This piece hangs the right leg of an exoskeleton on its waist frame and sets the waist's depth. Coordinates in mm: (behind, above) the hip axis; depths inward from the leg's middle plane.

- Waist frame: a flat face at depth 14, with M5 threads at 35 and 75 behind, heights 133 and 163. Two 5 mm dowels stand at (26, 148) and (76, 148), 8 proud.
- The frame's pattern must also fit up to 20 further forward and 10 further back.
- Leg hanger: a flat face at depth 6, with 5.5 mm holes at (-8, 72), (38, 72), (-8, 86) and (38, 86).
- Electronics box: rests at depth 7 on 4 mm pegs at (-12, 148) and (94, 148). Two M3 screws come down at the same distances behind, at height 176 and depth 10.5.
- Loads: 72 N m about the hip axis; about 48 N m sideways on one leg.
- Ten a year.

The neighbours leave 7 mm between waist frame and box, so this is a plate, milled from 7075-T6. A raised land brings it to 8 mm under the hanger, where four M5 threads hold the leg.

At the waist frame, hip torque must not rely on clamping. The two dowels stand 50 mm apart, so each takes 72/0.05 = 1.44 kN, which is 41 MPa on 5 × 7 mm of plate. Eight reamed holes at 10 mm steps give four depth settings. Sixteen 5.5 mm holes, above and below them, let the four clamping screws follow.

Separate holes leave metal between the settings to resist the sideways load. Across the lower row, 57 mm of the 125 mm width remains. Its modulus is 57 × 7²/6 = 465 mm³, so 48 N m gives 103 MPa before local concentration.

Two windows and a 20 mm hole lighten the plate. The box's pegs have 4.3 mm holes; its M3 screws enter the top edge.

The model, in FreeCAD:

```python
"""Hip plate right.

The origin lies on the hip axis, in the leg's middle plane; Y is up and Z outward, so depths inward are negative.
The plate is drawn with X to the rear and mirrored at the end: in the result X runs to the front.
"""

import math
import FreeCAD as App
import Part
from FreeCAD import Vector

LINK_W = 50
LINK_T = 12
EDGE, FACE = LINK_W / 2, LINK_T / 2
HOLE_PITCH = 10
CHEEK_IN = 7
HEAD_Y = (60, 98)
LUG_T = 9
HANGER_SCREWS = [(x, y) for x in (-8, 38) for y in (72, 86)]
HIP_PLATE_Z, HIP_PLATE_REAR, HIP_PLATE_Y = -14, 100, (HEAD_Y[1] + LUG_T, 176)
WAIST_Z = 148
WAIST_ROWS = (133, 163)
ARM_SCREWS = (35, 75)
DEPTH_PINS, DEPTH_PIN_D, DEPTH_SETTINGS = (26, 76), 5, range(-20, 11, HOLE_PITCH)  # two dowels carry a hip's torque into the waist frame
BOX_FEET = (-12, 94)
BOX_PEG_D = 4
BOX_SCREW_Z = (HIP_PLATE_Z - CHEEK_IN) / 2
PITCH = {2.5: 0.45, 3: 0.5, 4: 0.7, 5: 0.8, 6: 1.0}
CLEAR = {2.5: 2.9, 3: 3.4, 4: 4.5, 5: 5.5, 6: 6.6}
Y = Vector(0, 1, 0)
Z = Vector(0, 0, 1)


def patch(x0, x1, y0, y1, r, z):
    """A rounded rectangle at height z, by its edges."""
    return outline(z, (x0, y0, r), (x1, y0, r), (x1, y1, r), (x0, y1, r))


def holes(part, points, way, d, depth, kind="drill", blind=False):
    """Machined holes: drill, tap, ream or bore."""
    tools = []
    for p in points:
        p = Vector(*p)
        tool = Part.makeCylinder(d / 2, depth, p, way)
        if kind == "tap" and blind:
            core = (d - PITCH[d]) / 2
            tool = tool.fuse(Part.makeCylinder(core, 2 * PITCH[d], p + way * depth, way))
        tools.append(tool)
    return part.cut(tools)


def outline(z, *corners):
    """A closed outline at height z through corners (x, y, radius)."""
    points = [Vector(c[0], c[1], z) for c in corners]
    bends = []
    for k, (p, c) in enumerate(zip(points, corners)):
        r = c[2] if len(c) > 2 else 0
        if not r:
            bends.append((p, None, p))
            continue
        u = (points[k - 1] - p).normalize()
        v = (points[(k + 1) % len(points)] - p).normalize()
        half = u.getAngle(v) / 2
        back = r / math.tan(half)
        mid = p + (u + v).normalize() * (r / math.sin(half) - r)
        bends.append((p + u * back, mid, p + v * back))
    edges = []
    for k, (start, mid, end) in enumerate(bends):
        if mid is not None:
            edges.append(Part.Arc(start, mid, end).toShape())
        edges.append(Part.LineSegment(end, bends[(k + 1) % len(bends)][0]).toShape())
    return Part.Face(Part.Wire(edges))


def hip_plate_blank():
    """The plate by which a leg hangs on the waist frame; its rows of dowel holes set the waist's depth, and screws in the rows above and below clamp it."""
    thickness = -CHEEK_IN - HIP_PLATE_Z
    # the inside corners are rounded by 6.5 for the cutter
    part = outline(HIP_PLATE_Z,
                   (-EDGE, HEAD_Y[0], 4), (30, HEAD_Y[0], 6.5), (30, HEAD_Y[0] - LUG_T), (64, HEAD_Y[0] - LUG_T),
                   (64, HIP_PLATE_Y[0] + 14, 6.5), (HIP_PLATE_REAR, HIP_PLATE_Y[0] + 14, 4),
                   (HIP_PLATE_REAR, HIP_PLATE_Y[1], 4), (-EDGE, HIP_PLATE_Y[1], 4)).extrude(Z * thickness)
    part = part.cut([patch(-20, 4, y - 7.5, y + 7.5, 6.5, HIP_PLATE_Z).extrude(Z * thickness) for y in WAIST_ROWS])
    part = holes(part, [(x + step, y, -CHEEK_IN) for y in WAIST_ROWS for x in ARM_SCREWS for step in DEPTH_SETTINGS], -Z, CLEAR[5], thickness)
    part = holes(part, [(x + step, WAIST_Z, -CHEEK_IN) for x in DEPTH_PINS for step in DEPTH_SETTINGS], -Z, DEPTH_PIN_D + 0.03, thickness, "ream")
    part = holes(part, [(x, WAIST_Z, -CHEEK_IN) for x in BOX_FEET], -Z, BOX_PEG_D + 0.3, thickness)
    part = holes(part, [(x, HIP_PLATE_Y[1], BOX_SCREW_Z) for x in BOX_FEET], -Y, 3, 7, "tap", blind=True)
    return part


part = hip_plate_blank()
part = part.fuse(patch(-18, 48, 66, 92, 4, -CHEEK_IN).extrude(Z * (CHEEK_IN - FACE))).removeSplitter()
part = holes(part, [(15, 79, -FACE)], -Z, 20, -FACE - HIP_PLATE_Z)
part = holes(part, [(x, y, -FACE) for x, y in HANGER_SCREWS], -Z, 5, -FACE - HIP_PLATE_Z, "tap")

result = part.mirror(Vector(0, 0, 0), Vector(1, 0, 0))
Part.show(result)
```
